- Top, back and sides of a bench instrument's base; 100 a year. Water and hexane spill on it.
- Datum: middle of the top; x right, y back, mm.
- Through the top: M6 posts at (±238, ±77), with pillars below that take their moments; 13.2 valve threads at x ±68.75 and ±206.25, y 77; M4 at (0, ±77); M3 at x ±82.5 and ±247.5, y −97.5.
- Inside: a pan 547.2 × 207.2, underside 110 down, with M3 threads 102 down at y ±60 (sides) and x 0, ±200 (rear); a front panel 547.2 wide, face at y −105, with side threads at y −97, 83 down.
- Rear, 48 down: inlet 27.5 × 31.5 at x −130, screws ±18; switch 22 × 28 at x −175. Cowl screws at x −150 ±40, 9 down.
- Left: M4 earth stud, y 0, 46 down.

Spills decide the shape. If top, sides and rear come from one sheet, the only seams that a spill on the top meets are the two rear corners and the front edge. I use 1 mm stainless 304, laser-cut with three bends and powder-coated outside only, so the earth stud meets bare metal. The pillars take the posts' moments, so 1 mm is enough for the top.

Outside it measures 550 × 210 × 110 mm, which leaves 0.4 mm a side round pan and panel. The side walls overlap the ends of the rear wall with a 0.3 mm slit, narrow enough to seal. The top stays flat, without a rim, so liquid runs off.

Holes for the wall screws are 3.8 mm, to take up the scatter of the bends. Those in the flat top are closer: 3.4, 4.5, 6.6 and 13.5 mm. The cowl's two holes are 4.2 mm, for clinch nuts, because 1 mm of sheet holds no useful M3 thread.

The model, in build123d:

```python
"""Hood. Deck, sides and rear wall in one piece, lying on the deck."""

from math import cos, radians, sin
from build123d import *

X, Y, Z = Vector(1, 0, 0), Vector(0, 1, 0), Vector(0, 0, 1)
STANDING = (Align.CENTER, Align.CENTER, Align.MIN)
SIDES = (-1, 1)
CLEAR = {3: 3.4, 4: 4.5, 5: 5.5, 6: 6.6}
CLINCH = {3: (4.2, 6.3, 1.5), 4: (5.4, 7.9, 2)}  # hole, body, high
BASE_W, BASE_D, BASE_H = 550, 210, 110
FOOT_H = 8
DECK_Z = FOOT_H + BASE_H
SHEET = 1
BEND = 2 * SHEET
CORNER_GAP = 0.3
FLANGE_SCREW = 8
CASE_HOLE = 3.8
DECK_SCREW_PITCH, DECK_SCREW_INSET = 165, 7.5
SIDE_SCREW_Y, REAR_SCREW_PITCH, PANEL_SCREW_Z = 60, 200, 35
STATION_PITCH = BASE_W / 4
STATIONS = [(k - 1.5) * STATION_PITCH for k in range(4)]
POST_X = 238
POST_Y = 77
POST_SCREW = 6
VALVE_HOLE = 13.5
MAINS_Z, INLET_X, SWITCH_X, EARTH_Z, EARTH_D = 70, -130, -175, 72, 4
INLET_CUT = (27.5, 31.5)
INLET_SCREWS = 36
SWITCH_CUT = (22, 28)
COWL_X = -150
COWL_Z = 102
COWL_SCREW_PITCH = 80
COWL_SCREW_H = 7


def seat(at, out, x=None):
    """A place whose z points along out."""
    return Plane(origin=at, z_dir=out, x_dir=x or (Y if abs(Vector(out).X) > 0.5 else X)).location


def seen_from(place, seats):
    return [place.inverse() * s for s in seats]


HOOD_AT = seat((0, 0, DECK_Z), -Z)
POSTS = [Pos(sx * POST_X, sy * POST_Y, DECK_Z) for sx in SIDES for sy in SIDES]
DECK_SCREWS = [Pos((k - 1.5) * DECK_SCREW_PITCH, DECK_SCREW_INSET - BASE_D / 2, DECK_Z) for k in range(4)]
SIDE_SCREWS = [seat((s * BASE_W / 2, FLANGE_SCREW - BASE_D / 2, PANEL_SCREW_Z), s * X) for s in SIDES]
BOTTOM_SCREWS = [seat((s * BASE_W / 2, k * SIDE_SCREW_Y, FOOT_H + FLANGE_SCREW), s * X) for s in SIDES for k in SIDES]
BOTTOM_SCREWS += [seat((k * REAR_SCREW_PITCH, BASE_D / 2, FOOT_H + FLANGE_SCREW), Y) for k in (-1, 0, 1)]
WALL_SCREWS = SIDE_SCREWS + BOTTOM_SCREWS
BRACKET_SCREWS = [Pos(0, s * POST_Y, DECK_Z) for s in SIDES]
VALVE_SEATS = [Pos(x, POST_Y, DECK_Z) for x in STATIONS]
MAINS_CUTS = [seat((x, BASE_D / 2, MAINS_Z), Y, -X) for x in (INLET_X, SWITCH_X)]
INLET_FIXINGS = [MAINS_CUTS[0] * Pos(s * INLET_SCREWS / 2, 0) for s in SIDES]
COWL_ROOT = seat((COWL_X, BASE_D / 2, COWL_Z), Y, -X)
COWL_SCREWS = [COWL_ROOT * Pos(s * COWL_SCREW_PITCH / 2, COWL_SCREW_H) for s in SIDES]
HOOD_EARTH = seat((-BASE_W / 2, 0, EARTH_Z), X)


def flange_section(height, t, angle=90):
    """A bend that starts at the origin, along x, and turns up toward y; its leg ends height above the sheet's underside."""
    with BuildSketch() as section:
        with Locations((0, 2 * t)):
            Circle(2 * t)
            Circle(t, mode=Mode.SUBTRACT)
        rays = [radians(angle * k / 4) for k in range(5)]
        Polygon((0, 2 * t), *[(6 * t * sin(a), 2 * t * (1 - 3 * cos(a))) for a in rays], align=None, mode=Mode.INTERSECT)
        if height > 2 * t:
            with Locations((t, 2 * t)):
                Rectangle(t, height - 2 * t, align=Align.MIN)
    return section.sketch


def flange(at, out, height, t=SHEET, up=Z):
    """That section at the edge of a sheet, ready to be extruded both ways along the edge."""
    return Plane(origin=at, x_dir=out, z_dir=out.cross(up)) * flange_section(height, t)


half, rear = BASE_W / 2 - BEND, BEND - BASE_D / 2
with BuildPart() as hood:
    with Locations((0, BEND / 2)):
        Box(2 * half, BASE_D - BEND, SHEET, align=STANDING)
    for s in SIDES:
        extrude(flange((s * half, BEND / 2, 0), s * X, BEND), (BASE_D - BEND) / 2, both=True)
    extrude(flange((0, rear, 0), -Y, BEND), half, both=True)
    # The sides overlap the rear wall's ends.
    with Locations(*[(s * (BASE_W - SHEET) / 2, 0, BEND) for s in SIDES]):
        Box(SHEET, BASE_D, BASE_H - BEND, align=STANDING)
    with Locations((0, (SHEET - BASE_D) / 2, BEND)):
        Box(BASE_W - 2 * (SHEET + CORNER_GAP), SHEET, BASE_H - BEND, align=STANDING)
    for seats, d in ((WALL_SCREWS, CASE_HOLE), (DECK_SCREWS + INLET_FIXINGS, CLEAR[3]), (COWL_SCREWS, CLINCH[3][0]), (BRACKET_SCREWS, CLEAR[4]), (POSTS, CLEAR[POST_SCREW]), (VALVE_SEATS, VALVE_HOLE), ([HOOD_EARTH], EARTH_D)):
        with Locations(*seen_from(HOOD_AT, seats)):
            Cylinder(d / 2, 2 * BEND, mode=Mode.SUBTRACT)
    for place, size in zip(seen_from(HOOD_AT, MAINS_CUTS), (INLET_CUT, SWITCH_CUT)):
        with Locations(place):
            Box(*size, 2 * BEND, mode=Mode.SUBTRACT)

result = hood.part
```
